At one end of a short pallet conveyor each toothed belt turns round a free-running roller. The belt is 25 mm wide with 5 mm pitch; its teeth point inward and are 1.2 mm deep.

- At the far end the belt runs on a toothed pulley of 46.85 mm outside diameter, with its axis at the same height. Upper and lower run must be parallel.
- Two bearings, 10 x 26 x 8 mm, sit side by side on a fixed axle, 8 mm to each side of the belt's middle. The roller must stay in place on them.
- Side plates leave 30 mm for the roller.
- Belt pull on the roller: up to 630 N. Speed: about 100 rpm, both ways.
- Guide strips keep the belt on its track.
- 400 a year, replaceable by the user's fitter.

Nothing has to be driven here, so the roller needs no teeth: it carries the belt on its tooth tips. To keep both runs parallel it must be smaller than the toothed pulley by two tooth depths, 46.85 - 2 x 1.2 = 44.45 mm. Guide strips steer the belt, so there are no flanges either. The width is 27 mm, 1 mm over the belt at each side, with 1.5 mm to each side plate.

It is turned from 6061 bar. The wall over the bearings is about 9 mm, and the 630 N fall evenly on the two bearings, 315 N each.

Both bearings go in from one side, against a shoulder of 21 mm bore, and a circlip in a 27.2 mm groove holds them. A fitter can so change them without a new roller. The seat is 0.01 mm under size, for a light press fit. Rim, seat and groove are cut in one chucking, so the belt runs without a wobble.

CAD program (CadQuery, mm):

```python
"""Idler."""

import cadquery as cq

B6000 = (10, 26, 8, 15.1)
TIGHT = 0.01
TOOTH_H = 1.2
PULLEY_D = 46.85
PULLEY_W = 27

IDLER_D = PULLEY_D - 2 * TOOTH_H  # it runs on the tips of the belt's teeth
IDLER_GROOVE = (27.2, -B6000[2] - 1.3, -B6000[2])  # for DIN 472 26


def idler_section():
    (groove, z0, z1), r, seat, half = IDLER_GROOVE, IDLER_D / 2, (B6000[1] - TIGHT) / 2, PULLEY_W / 2
    outside = [(r - 0.5, -half), (r, 0.5 - half), (r, half - 0.5), (r - 0.5, half)]
    inside = [(seat - 2.5, half), (seat - 2.5, B6000[2]), (seat, B6000[2]), (seat, z1), (groove / 2, z1), (groove / 2, z0)]
    return outside + inside + [(seat, z0), (seat, 0.5 - half), (seat + 0.5, -half)]


def make_idler():
    return cq.Workplane("XZ").polyline(idler_section()).close().revolve(360, (0, 0, 0), (0, 1, 0))


result = make_idler()
```
